At the heart of a hot-water swimming robot, one small block slides 14 mm fore and aft, hung on four bars, and works two oars. From its centre, the bars' rubber hinges lie 4.7 mm fore and aft and 3.4 mm up and down, with the bars leaning 39° aft; the oars' hinges lie 0.2 mm aft and 4.2 mm to each side, with the oars swept back by 41°. Each hinge ends in a bead 1.9 mm thick and 6 mm long, 2.44 mm inward of the hinge's middle, on a 0.8 mm neck, and is bonded in with epoxy, which fills the play round it. From behind, a wedge with a 1.6 mm flat tip and 49° flanks pushes with 2 N at 6.15 mm from the centre and must find its place unaided; resetting puts 5 N on the block. 20 are needed a year.

Six rubber beads and a wedge tip have to meet within about 15 mm, so the block is mostly sockets. I sinter it in PA12 on its side, which keeps the four truss keyholes upright and round, and drill all six to 2.25 mm. Lips 1.3 mm apart pass the neck and hold the bead.

A tongue 2.2 mm thick and 7.6 mm wide joins the sockets. Between the upper and lower keyholes only about 0.8 mm of it is left, and there 5 N is still under 1 MPa. Two 1 mm ribs cross it; the oars' joints drop in from above and stand on the front one. The lower truss keyholes are the upper ones turned over, so they are entered from the other side and each has its own floor. At the rear, a notch 1.3 mm deep opens from 1.6 to 4.6 mm in height to catch the wedge. It is open from side to side, so a tip that is off centre still seats. The rims of the oar bosses are bevelled to clear the front bars.

The part in CadQuery (millimetres):

```python
"""Shuttle."""

import math
import cadquery as cq

LEAD_IN = 0.3
SCATTER = 0.25  # of a sintered size, either way
NECK = 0.8
HINGE_WIDTH = 6
HINGE_FREE = 2.7
KEYHOLE, KEY_WALL, LIP = 2.2, 0.8, 0.45
LIP_GAP = NECK + 2 * SCATTER  # as sintered it passes the thickest neck, and stops the smallest bead
BORE = KEYHOLE / 2
SOCKET = BORE + KEY_WALL  # outer radius
LIP_SPREAD = math.degrees(math.asin((LIP_GAP / 2 + LIP) / (BORE + LIP)))
BEAD_AT = HINGE_FREE / 2 + (BORE + LIP) * math.cos(math.radians(LIP_SPREAD))  # from the middle of its hinge
V_PITCH = 9.4
TRUSS_WIDTH = HINGE_WIDTH + 2 * KEY_WALL
OFFSET, REACH, INNER_Z = 7, 8.6, 3.4  # a bar's lead and height with the block fully forward, and the height of its inner hinge
LEAN = math.degrees(math.atan2(OFFSET, REACH))
SPINE, HUB, HUB_HIGH = 2.2, 4.6, 5.7
RIB, RIB_HIGH, RIB_PITCH = 1, HINGE_WIDTH + 2 * KEY_WALL, 2.4
PAD_FLOOR, PAD_DEPTH, PAD_HIGH, PAD_RIM = 6.1, 1.3, 5.4, 0.7  # a flared notch, open from side to side, takes the muscle's tip
WEDGE_TIP = 1.6
SWEEP = 41
ROOT_X = -0.2
ROOT_Y = 4.2


def keyhole(plane, flare):
    """The seat of a rubber bead at the origin, open toward Y between two round lips."""
    s, c = math.sin(math.radians(LIP_SPREAD)), math.cos(math.radians(LIP_SPREAD))
    lip_end = BORE + 2 * LIP
    tip_x, tip_y = (BORE + LIP) * s - LIP * c, (BORE + LIP) * c + LIP * s
    return (
        plane.moveTo(-BORE * s, BORE * c)
        .threePointArc((0, -BORE), (BORE * s, BORE * c))
        .threePointArc((tip_x, tip_y), (lip_end * s, lip_end * c))
        .lineTo(flare * s, flare * c)
        .threePointArc((0, flare), (-flare * s, flare * c))
        .lineTo(-lip_end * s, lip_end * c)
        .threePointArc((-tip_x, tip_y), (-BORE * s, BORE * c))
        .close()
    )


def bead_seat(entry, floor=HINGE_WIDTH / 2, flare=SOCKET + LEAD_IN):
    """The room for a bead along Z: it comes in by a countersink at Z = entry, and stops at Z = -floor."""
    countersink = cq.Solid.makeCone(
        BORE - LEAD_IN / 2, BORE + 2.5 * LEAD_IN, 3 * LEAD_IN, pnt=cq.Vector(0, 0, entry - 1.5 * LEAD_IN)
    )
    return (
        keyhole(cq.Workplane("XY").workplane(offset=-floor), flare)
        .extrude(floor + entry + KEY_WALL)
        .union(countersink)
    )


def side_place(x, z, lean):
    """A place in a side view, its Y leaning aft from upright."""
    return cq.Location((x, z, 0), (0, 0, 1), lean)


def hinge_places():
    """Where the inner hinges lie on the shuttle.

    The lower pair is the upper turned over, so its keyholes are entered from the other side.
    """
    side_view = cq.Location(cq.Plane.named("XZ"))
    return [
        cq.Location((0, 0, 0), (1, 0, 0), turn) * side_view * side_place(x, INNER_Z, LEAN)
        for turn in (0, 180)
        for x in (-V_PITCH / 2, V_PITCH / 2)
    ]


def fin_place(side):
    """Where a fin's root hinge lies on the shuttle; side is 1 on the left and -1 on the right."""
    return cq.Location((ROOT_X, side * ROOT_Y, 0), (0, 0, 1), side * (90 + SWEEP))


def shuttle_seats():
    """The keyholes for the truss hinges, and those for the root joints."""
    return (
        [place * cq.Location((0, -BEAD_AT, 0)) for place in hinge_places()],
        [fin_place(side) * cq.Location((-BEAD_AT, 0, 0), (0, 0, 1), -90) for side in (1, -1)],
    )


sockets, roots = shuttle_seats()
mouth = -PAD_FLOOR - PAD_DEPTH
pad = [(-V_PITCH / 2, SPINE / 2), (mouth + PAD_RIM, PAD_HIGH / 2), (mouth, PAD_HIGH / 2), (mouth, PAD_HIGH / 2 - PAD_RIM + LEAD_IN),
       (-PAD_FLOOR, WEDGE_TIP / 2)]

# its rims are bevelled for the front bars, which sink toward them at dead centre
boss = cq.Workplane("XY").cylinder(HUB_HIGH, SOCKET).edges("%CIRCLE").chamfer(KEY_WALL - LEAD_IN)

spine = cq.Workplane("XZ").rect(V_PITCH + SOCKET, SPINE).extrude(TRUSS_WIDTH / 2, both=True)
hub = cq.Workplane("XZ").rect(HUB, HUB_HIGH).extrude(TRUSS_WIDTH / 2, both=True)
notch = (
    cq.Workplane("XZ")
    .polyline(pad + [(x, -z) for x, z in pad[::-1]])
    .close()
    .extrude(TRUSS_WIDTH / 2, both=True)
)
ribs = (
    cq.Workplane("XZ")
    .rarray(RIB_PITCH, 1, 2, 1)
    .slot2D(RIB_HIGH, RIB, 90)
    .extrude(HINGE_WIDTH / 2, both=True)
)
part = spine.union(hub).union(notch).union(ribs)

socket = cq.Workplane("XY").cylinder(TRUSS_WIDTH, SOCKET).val()
for place in sockets:
    part = part.union(cq.Workplane(obj=socket.moved(place)))
seat = bead_seat(TRUSS_WIDTH / 2).val()
for place in sockets:
    part = part.cut(cq.Workplane(obj=seat.moved(place)))

# the root joints drop in from above, and stand on the front rib
for place in roots:
    part = part.union(cq.Workplane(obj=boss.val().moved(place)))
root_seat = bead_seat(RIB_HIGH / 2, flare=SOCKET + KEY_WALL).val()
for place in roots:
    part = part.cut(cq.Workplane(obj=root_seat.moved(place)))

result = part
```
